A 1.4 kg battery slides down onto the side of an exoskeleton's backpack, and this part closes the battery's open side and guides it. Out from the backpack's wall, the fixed rail has a neck 10 mm wide up to 3 mm and a head 18 mm wide from 3 to 6 mm; up from the rail's foot it is 249 mm long, with a notch 8 mm long and 1 mm deep in its face centred at 227 mm, and the battery, resting on a shelf, begins 10 mm below that foot. The battery's shell has a mouth of 295 x 62 mm with a 2 mm wall, 9 mm from the wall. Inside it the cells lie against this part, from 16 to 291 mm above the battery's foot, with a groove 19 mm wide and 5 mm deep up their middle; a plug 8.6 mm wide runs from them down to the foot. A hand must lift it off without tools, yet walking must not shake it loose; 200 a year.

Undercut slot, spring catch and shell seat all belong in this one plate. Printed PA12 gives them together, where a mould would need slides.

The plate is 8.5 mm thick and clears the backpack by 0.5 mm. Its T-slot has 0.25 mm of play round the rail and flares by 3 mm a side over the first 10 mm, so the battery finds the rail blind.

The catch is a tongue 12 mm wide and 2.75 mm thick, cut free in the slot's floor. Its nose must rise 0.8 mm to leave the notch, but the slot's play lets the battery move out by 0.25 mm, so the tongue bends only 0.55 mm. With a 15 mm lever and 1,700 MPa, that takes about 17 N. The nose has a 30 degree ramp on the side that meets the notch when the battery is lifted, so a hand overcomes it. At a friction of 0.3 the ramp takes 18 N, and the slot's lips, which the tongue's 17 N presses against the rail's head, drag with another 5 N. With the battery's weight of 14 N that makes 37 N. Walking would have to jerk the backpack down at 2.7 g to overcome it, far more than it does.

A 2 mm rim centres the shell for gluing. Finger recesses in both long edges leave only 5.25 mm to the backpack's wall, too little for a fingertip, so they serve nothing and should go. The hand grips the 62 mm wide shell: at a friction of 0.3, lifting 37 N takes a squeeze of 62 N on each side. Pockets beside the slot save material.

The model, in FreeCAD:

```python
"""Battery base. It closes the shell, runs on the rail, and has a detent with a 30 degree ramp that drops into the rail's notch.
x points out from the backpack's middle, with its wall at x = 80; y points up, with the rail's foot at y = 215; z runs across the rail, from its middle."""

import FreeCAD as App
import Part
from FreeCAD import Vector

FRAME_HALF = 80
BATTERY_X = (80.5, 150)
BATTERY_Y = (205, 500)
BATTERY_HALF = 31
BATTERY_WALL = 2
BATTERY_SEAM = 89
BATTERY_EDGE = 4
TEE_Y = (215, 464)
CATCH_Y = 442
TEE_LEAD = (3, 10)
GRIP_Y = (330, 375)
ALONG_X, ALONG_Z = Vector(1, 0, 0), Vector(0, 0, 1)


def box(x0, x1, y0, y1, z0, z1, radius=0, along=ALONG_X):
    """Box between two corners, with its edges along one axis rounded."""
    shape = Part.makeBox(x1 - x0, y1 - y0, z1 - z0, Vector(x0, y0, z0))
    if radius:
        edges = [e for e in shape.Edges if abs(e.tangentAt(e.FirstParameter).dot(along)) > 0.9]
        shape = shape.makeFillet(radius, edges)
    return shape


def prism(points, way):
    return Part.Face(Part.makePolygon(points + points[:1])).extrude(way)


def tee_section(low, high, gap=0):
    stem = box(FRAME_HALF, FRAME_HALF + 4, low, high, -5 - gap, 5 + gap)
    return stem.fuse(box(FRAME_HALF + 3 - gap, FRAME_HALF + 6 + gap, low, high, -9 - gap, 9 + gap))


def battery_mouth(low, high, inset=0, radius=0):
    return box(low, high, BATTERY_Y[0] + inset, BATTERY_Y[1] - inset, inset - BATTERY_HALF, BATTERY_HALF - inset, radius)


floor, (foot, top), (wide, long) = FRAME_HALF + 6.25, BATTERY_Y, TEE_LEAD

base = battery_mouth(BATTERY_X[0], BATTERY_SEAM, 0, BATTERY_EDGE)
rim = battery_mouth(BATTERY_SEAM, BATTERY_SEAM + 2, BATTERY_WALL + 0.15, BATTERY_EDGE - BATTERY_WALL)
rim = rim.cut(box(BATTERY_SEAM - 1, BATTERY_SEAM + 3, foot + 12, top - 4, -40, 40))
rim = rim.cut(box(BATTERY_SEAM - 1, BATTERY_SEAM + 3, foot - 1, foot + 13, -6, 6))
base = base.fuse(rim).removeSplitter()

base = base.cut(tee_section(foot, TEE_Y[1] + 2, 0.25))
for half, x in ((5.25, FRAME_HALF), (9.25, floor - 3.5)):  # the slot's mouth flares
    flare = [
        Vector(x, foot, -half - wide),
        Vector(x, foot + long, -half),
        Vector(x, foot + long, half),
        Vector(x, foot, half + wide),
    ]
    base = base.cut(prism(flare, ALONG_X * (floor - x)))
ramp = [
    Vector(floor - 4.7, foot, -9.25),
    Vector(floor + 1, foot, -9.25),
    Vector(floor, foot + long, -9.25),
    Vector(floor - 3.5, foot + long, -9.25),
]
base = base.cut(prism(ramp, ALONG_Z * 18.5))

for s in (-1, 1):
    base = base.cut(box(BATTERY_X[0] - 1, floor, foot + long, top - 4, 20 * s - 8, 20 * s + 8, 3))
    z0, z1 = sorted((20 * s, BATTERY_HALF * s))
    base = base.cut(box(0, floor - 1, *GRIP_Y, z0, z1, 2, ALONG_Z))  # shallow finger recesses

slot = box(floor, BATTERY_SEAM, CATCH_Y - 13.5, CATCH_Y + 6, -7, 7)
slot = slot.cut(box(floor - 1, BATTERY_SEAM + 1, CATCH_Y - 15, CATCH_Y + 5, -6, 6))
base = base.cut(slot)
detent = [
    Vector(floor, CATCH_Y - 3, -6),
    Vector(floor, CATCH_Y + 4, -6),
    Vector(floor - 1.05, CATCH_Y + 2.2, -6),
    Vector(floor - 1.05, CATCH_Y + 1, -6),
]
base = base.fuse(prism(detent, ALONG_Z * 12)).removeSplitter()

result = base
Part.show(result)
```
